Design the handle by which a gloved hand lifts a loaded grill rack out of a fireplace. It joins the undersides of two parallel 5 mm cold-drawn stainless 304 cross wires: one at the rack's edge, which is the datum, and one 60 mm further in. Both wires are held at their ends, 111.5 mm either side of the centre line. The handle must stay in one flat layer directly beneath them. Rack and food together weigh 36 N, acting 172.5 mm inward of the datum, and food may lie off centre. Outward, the handle must reach at least 175 mm, to suit a 90 mm wide glove with space ahead of it, and at most 275 mm. It must spring back after every lift, survive rain and hard brushing, and cost little at 5,000 a year.

The lift bends the handle most at the forefinger, and off-centre food tries to roll it. A hairpin answers both: two legs share the bending, and their spacing resists the roll. It is 5 mm stainless 304 wire, like the wires it is welded to.

The loop ends 200 mm out, so a hand at its end has its forefinger at 110 mm. There the legs see 36 × 282.5 / 24.5 = 415 MPa. Annealed wire would stay bent, so I specify cold-drawn, with 690 MPa yield.

One 176° bend on a CNC bender makes the piece. Its 17 mm centre-line radius keeps the stretch to 14.7%, and the loop is 39 mm wide outside. Each leg spreads 2°, which sets the tips 51 mm apart under the inner wire and shortens that wire's lever to its held ends. The tips run 2.5 mm past the wire's centre, so the weld has full metal under it, and are chamfered 0.5 mm.

CAD program (CadQuery, mm):

```python
"""Handle. A hairpin of wire whose legs spread toward the rack."""

from math import cos, radians, sin
import cadquery as cq

WIRE = 5  # cold-drawn stainless, like the two cross wires
BEND_R = 17  # centre line; wide enough for the hard wire
ANCHOR_GAP = 60  # wire at the rack's edge to the inner wire, which anchors the handle's tips
HANDLE_REACH = 200  # wire at the rack's edge to the end of the loop, between centres
LEG_SPREAD = 2  # degrees, each leg from the centre line
TIP_LAP = WIRE / 2  # the legs run on under the inner wire to its far side
TIP_CHAMFER = 0.5  # deburred tips under the inner wire
LOOP_X = BEND_R - HANDLE_REACH
LEG_ROOT_X = LOOP_X - BEND_R * sin(radians(LEG_SPREAD))
LEG_ROOT_Y = BEND_R * cos(radians(LEG_SPREAD))
LEG_LENGTH = (ANCHOR_GAP + TIP_LAP - LEG_ROOT_X) / cos(radians(LEG_SPREAD))
TIP_X = ANCHOR_GAP + TIP_LAP
TIP_Y = LEG_ROOT_Y + LEG_LENGTH * sin(radians(LEG_SPREAD))

path = (
    cq.Workplane("XY")
    .moveTo(TIP_X, TIP_Y)
    .lineTo(LEG_ROOT_X, LEG_ROOT_Y)
    .threePointArc((LOOP_X - BEND_R, 0), (LEG_ROOT_X, -LEG_ROOT_Y))
    .lineTo(TIP_X, -TIP_Y)
)

tip_plane = cq.Plane(
    origin=(TIP_X, TIP_Y, 0),
    xDir=(0, 0, 1),
    normal=(-cos(radians(LEG_SPREAD)), -sin(radians(LEG_SPREAD)), 0),
)

handle = (
    cq.Workplane(tip_plane)
    .circle(WIRE / 2)
    .sweep(path)
    .faces("%PLANE")
    .edges()
    .chamfer(TIP_CHAMFER)
)

result = handle
```
